A satellite receiver with a compass, 50 mm across and 32 g, has to stand high in a quadcopter so that the battery beside it doesn't hide the sky, and its underside belongs 79.5 mm above the deck. Right below it lies a computer board, 65 mm wide and 30 mm long with its parts up to 12 mm high, which must stay in place and get air; the deck has one 3.4 mm hole on each side of it, 41 mm from the centre line. Seen from the nose, the receiver's cable leaves downward, 8 mm to the left and 14 mm behind its centre, with a plug that needs a 10 mm opening. A hard landing loads the receiver with about 2 N, and 100 supports are needed a year.

The deck is taken in the middle, so the support becomes a bridge: two legs beside the board and a round table on top. PA12 is non-magnetic, which the compass needs, and sintering makes the shape in one piece for 100 a year.

The legs rise upright to 22 mm, with 4.5 mm beside the board at the feet and 9.5 mm above them. Then they lean inward to meet the table. Straight legs would need a wider top, and leaning ones brace the table sideways.

The legs are about 3 mm thick and 20 mm wide, ample for 2 N. Each foot is a solid block 10 mm high, with a 2.3 mm pilot for a tapping screw from under the deck.

The table is 50 mm across and 3 mm thick, the receiver's own size, so adhesive tape holds over its whole face. A 10 mm hole lets the plug through.

CAD program (CadQuery, mm):

```python
"""Mast. A bridge over the computer board, which holds the satellite receiver.

The origin is on the deck, midway between its two holes. The nose points to -y; seen from the nose, left is -x.
"""

import cadquery as cq

ARM_Z = 334
LARGE_PILOT = 2.3
PLATE_T = 1.5
CLAMP_H = 13
UPPER_Z = ARM_Z + CLAMP_H
DECK_Z = UPPER_Z + PLATE_T
WIRE_HOLE = 10
MAST_FOOT = 41
MAST_TOP = 428
MAST_W = 20
MAST_T = 3
PUCK_D = 50
PUCK_LEAD = (-8, 14)


def mirrored(half):
    """A closed outline from its right half."""
    return [*half, *[(-x, y) for x, y in reversed(half)]]


top, knee, foot, shoulder = MAST_TOP - DECK_Z, 22, 10, PUCK_D / 2 - 6
outer = [(MAST_FOOT + 4, 0), (MAST_FOOT + 4, knee), (shoulder, top - 1)]
inner = [(MAST_FOOT - 4, 0), (MAST_FOOT - 4, foot), (MAST_FOOT + 4 - MAST_T, foot + 5), (MAST_FOOT + 4 - MAST_T, knee - 1), (shoulder - MAST_T, top - MAST_T)]

opening = cq.Workplane("XZ").polyline(mirrored(inner)).close().extrude(MAST_W / 2, both=True)
puck = cq.Workplane("XY", origin=(0, 0, top)).circle(PUCK_D / 2).extrude(-MAST_T)
lead = cq.Workplane("XY", origin=(0, 0, top)).center(*PUCK_LEAD).circle(WIRE_HOLE / 2).extrude(-MAST_T)
pilots = (
    cq.Workplane("XY")
    .pushPoints([(-MAST_FOOT, 0), (MAST_FOOT, 0)])
    .circle(LARGE_PILOT / 2)
    .extrude(foot)
)

result = (
    cq.Workplane("XZ")
    .polyline(mirrored(outer))
    .close()
    .extrude(MAST_W / 2, both=True)
    .cut(opening)
    .union(puck)
    .cut(lead)
    .cut(pilots)
)
```
